The swinging arm of an impact sprinkler turns on this pin, which is fitted from above, through the arm, once the arm is in its frame. Heights are from the top of the lower post, which has a 4 mm hole 6 mm deep. The upper plate lies between 31.5 and 34 mm and has a 5.5 mm hole; there is free space above it.

In between, the arm has two bushes of 5.1 mm bore, from 0 to 9 mm and from 22 to 31 mm. The arm strikes a stop up to eight times a second, with blows of about 250 N that may all reach the pin. It must not work loose or rust, in constant spray. Yearly need: 100,000.

Because it goes in from one end, each step of the pin has to pass what lies above its seat. The tip is 4.1 mm, pressed 5 mm into the post; the journal is 4.9 mm, running in the 5.1 mm bushes; the neck is 5.6 mm, pressed into the upper plate. Tip and neck are knurled and grip with 0.1 mm of interference, so the pin is held at both ends. A short cone below the journal leads it through the bushes.

A domed head, 7.5 mm across and 1.8 mm high, stops it on the plate. The tip then ends 1 mm above the bottom of its hole.

Cold heading in stainless 304 suits this stepped shape at 100,000 a year. If a 250 N blow fell at mid-span, the moment would be 250 × 31.5 / 4 = 1,970 N mm, or 170 MPa in the 4.9 mm journal. The bushes sit nearer the supports, so the true stress is lower.

The part in FreeCAD (millimetres):

```python
"""Fulcrum pin. z = 0 is the underside of its head, which lies 34 mm above the lower post's top."""

import math

import FreeCAD as App
import Part
from FreeCAD import Vector

PLAY, PRESS = 0.1, 0.1  # running fits; knurls pressed into reamed holes. The pin is drawn without its knurls
POST_H = 27
CAP_T = 2.5
CAP_Z = 61
PIVOT_D, SHANK_D, CAP_HOLE, PIN_L = 5, 4, 5.5, 39  # the arm's pivot, the two holes that the pin is pressed into, and the pin's length below its head
END_PLAY = 0.3
PIN_TIP = PIN_L - (CAP_Z - POST_H) + END_PLAY
FULCRUM_PIN = (7.5, 1.8), [(CAP_HOLE + PRESS, CAP_T), (PIVOT_D - PLAY, PIN_L - CAP_T - PIN_TIP, 0.7), (SHANK_D + PRESS, PIN_TIP)]


def pin_shank(steps):
    """The (radius, z) corners of a shank, from its head down to the axis."""
    z, shank = 0, []
    for d, length, *cone in steps:
        shank += [(d / 2, z), (d / 2, z - length + sum(cone))]
        z -= length
    return shank[:-1] + [(d / 2, z + 0.5), (d / 2 - 0.3, z), (0, z)]


def make_pin(head, steps):
    """A dome-headed pin that runs down from z = 0."""
    d, h = head
    rise = h - h / 3
    dome_r = ((d / 2) ** 2 + rise**2) / (2 * rise)
    dome_mid = Vector(d / 4, 0, h - dome_r + math.sqrt(dome_r**2 - (d / 4) ** 2))
    top, rim = Vector(0, 0, h), Vector(d / 2, 0, h / 3)
    dome = Part.Arc(top, dome_mid, rim).toShape()
    corners = [Vector(r, 0, z) for r, z in pin_shank(steps)]
    outline = Part.makePolygon([rim, Vector(d / 2, 0, 0), *corners, top])
    profile = Part.Face(Part.Wire([dome, *outline.Edges]))
    return profile.revolve(Vector(0, 0, 0), Vector(0, 0, 1), 360)


result = make_pin(*FULCRUM_PIN)
Part.show(result)
```
